- Plain bearing for a pool robot's wheel; one sits in each end of the hub.
- Datum: the hub's end face, with depth counted into the hub.
- Hub: plastic, bore 17 mm, 30 mm long, 22.4 mm outside at its inner end.
- Axle: stainless steel, 12 mm, standing still.
- A fixed face, at least 18 mm across, stands 1.8 mm outside each end of the hub and takes the side thrust.
- Load: 100 N on the wheel at worst, acting 10 mm deep from the outer end. Normally it is a few newtons.
- 28 rpm, two hours a day.
- Runs in pool water with fine sand, without grease.
- Yearly quantity: 240,000.

Water is the only lubricant, so the bush is acetal, which runs on stainless steel without grease and swells little. At this number a multi-cavity injection mould makes it cheap enough to replace.

It is 7 mm long. With bushes centred 3.5 mm inside each end, the outer one takes 16.5 / 23 of the load, 72 N. The pressure is 72 / (12 × 7) = 0.9 MPa at 0.018 m/s, which is light duty.

The outside is 17.08 mm for a press fit in the 17 mm hub. The bore is moulded at 12.25 mm; pressing closes it slightly and leaves running room for water and fine grit.

A flange, 23 mm across and 1.5 mm thick, takes side thrust and leaves 0.3 mm to the fixed face. That face also keeps the bush from walking out, so the press fit never holds alone. Chamfers ease both the pressing and the axle's entry.

The part in CadQuery (millimetres):

```python
"""Wheel bush."""

import cadquery as cq

PRESS = 0.08
AXLE_D = 12
HUB_D, BUSH_D, BUSH_L, FLANGE_T = 23, 17, 7, 1.5

bore = AXLE_D + 0.25
d = BUSH_D + PRESS
length = BUSH_L
flange = HUB_D

bush = (
    cq.Workplane("XZ")
    .polyline([
        (bore / 2, 0.6 - length),
        (bore / 2 + 0.6, -length),
        (d / 2 - 0.4, -length),
        (d / 2, 0.8 - length),
        (d / 2, 0),
        (flange / 2, 0),
        (flange / 2, FLANGE_T),
        (bore / 2 + 0.5, FLANGE_T),
        (bore / 2, FLANGE_T - 0.5),
    ])
    .close()
    .revolve(360, (0, 0, 0), (0, 1, 0))
)

result = bush
```
